Please design the floor under battery, camera and electronics in a drone's centre body. It lies between two upright longerons, each 2 mm thick with inner faces 108 mm apart, and is glued to them. Datum: the front face of the bulkhead behind it, x forward, y from the centreline. The next bulkhead ahead is at x = 249. Each longeron has three slots for the floor, 24.2 mm long and 2.2 mm high, centred at x = 30, 100 and 170.

M3 posts stand on it in rectangles, given as x by y:
- camera mounts 50 × 84, centred at x = 45
- power board 46 × 78, at x = 122
- battery tray 92 × 94, at x = 152
- autopilot 46 × 78, at x = 180

The camera's lens, 62 mm across, passes down through the floor at x = 45 and sways on rubber mounts. At landing everything sees about 50 g: 740 N from the 1.5 kg battery and 340 N from the 0.7 kg camera. Keep it light. We build 200 a year.

A flat plate does this job, so I rout it from 2 mm phenolic laminate, which is stiff, light and glues well.

It is 209 mm long and ends 6 mm beyond the foremost posts. Three tabs a side, each 24 mm wide, pass through the longerons and end flush with their outer faces. They locate the floor before the glue sets and carry the landing load on their undersides. A router leaves a radius in an inner corner, and the slots have only 0.1 mm of play at each end, so the 1 mm radius of a 2 mm cutter would hold each longeron 0.5 mm out of place. Each of the twelve corners beside the tabs therefore has a relief: the 2 mm cutter runs 1 mm into the plate's edge, close beside the tab. The battery's posts stand only 7 mm from the longerons, so the plate bends little under them.

The lens hole is 70 mm, which leaves 4 mm all round for swaying and about 12 mm of plate to the camera's post holes. Under each board a 40 × 56 mm window saves mass inside the ring of posts. All sixteen post holes are 3.4 mm for M3.

CAD program (build123d, mm):

```python
"""Front floor.

x counts from the drone's nose, so the brief's datum lies at x = -330; the upper face is at z = 0.
"""

from build123d import *

PLATE_T = 2
LONGERON_Y = 55
FLOOR_X = {"front": (-329.8, -121), "rear": (-431, -332.2)}
FLOOR_T = {"front": 2, "rear": 3}
FLOOR_TABS, TAB_W = {"front": (-160, -230, -300), "rear": (-350, -390)}, 24
CUTTER_D = 2  # relieves the corners beside the tabs
BOARD_HOLES = (46, 78)
AUTOPILOT_X = -150
POWER_X = -208
TRAY_X = -178
TRAY_HOLES = (92, 94)
CAMERA_X = -285
LENS_D = 62
CRADLE_HOLES = (50, 84)
CLEAR_M3 = 3.4


def corners(length, width, x=0, y=0):
    return [(x + i * length / 2, y + j * width / 2) for i in (1, -1) for j in (1, -1)]


def windows(*boxes):
    """Lightening holes and cable ways in the open sketch, each as (x0, x1, y0, y1)."""
    for x0, x1, y0, y1 in boxes:
        with Locations(((x0 + x1) / 2, (y0 + y1) / 2)):
            RectangleRounded(x1 - x0, y1 - y0, min(8, (x1 - x0) / 2.5, (y1 - y0) / 2.5), mode=Mode.SUBTRACT)


def holes(diameter, *spots):
    with Locations(*spots):
        Circle(diameter / 2, mode=Mode.SUBTRACT)


def floor(name, bores, *openings):
    x0, x1 = FLOOR_X[name]
    with BuildPart() as part:
        with BuildSketch():
            with Locations(((x0 + x1) / 2, 0)):
                Rectangle(x1 - x0, 2 * LONGERON_Y - PLATE_T - 0.1)
            with Locations(*[(x, 0) for x in FLOOR_TABS[name]]):
                Rectangle(TAB_W, 2 * LONGERON_Y + PLATE_T)
            # The cutter comes in along the tab's end and stops half its width inside the plate's edge, so that the longeron closes on the plate.
            with Locations(*[spot for x in FLOOR_TABS[name] for spot in corners(TAB_W + CUTTER_D, 2 * LONGERON_Y - PLATE_T - 0.1 + 3 * CUTTER_D, x)]):
                SlotOverall(4 * CUTTER_D, CUTTER_D, rotation=90, mode=Mode.SUBTRACT)
            for diameter, spots in bores:
                holes(diameter, *spots)
            windows(*openings)
        extrude(amount=-FLOOR_T[name])
    return part.part


AUTOPILOT_POSTS, POWER_POSTS = corners(*BOARD_HOLES, AUTOPILOT_X), corners(*BOARD_HOLES, POWER_X)
TRAY_POSTS = corners(*TRAY_HOLES, TRAY_X)
CRADLE_POSTS = corners(*CRADLE_HOLES, CAMERA_X)

result = floor('front', [(CLEAR_M3, AUTOPILOT_POSTS + POWER_POSTS + TRAY_POSTS + CRADLE_POSTS), (LENS_D + 8, [(CAMERA_X, 0)])], *[(x - 20, x + 20, -28, 28) for x in (AUTOPILOT_X, POWER_X)])
```
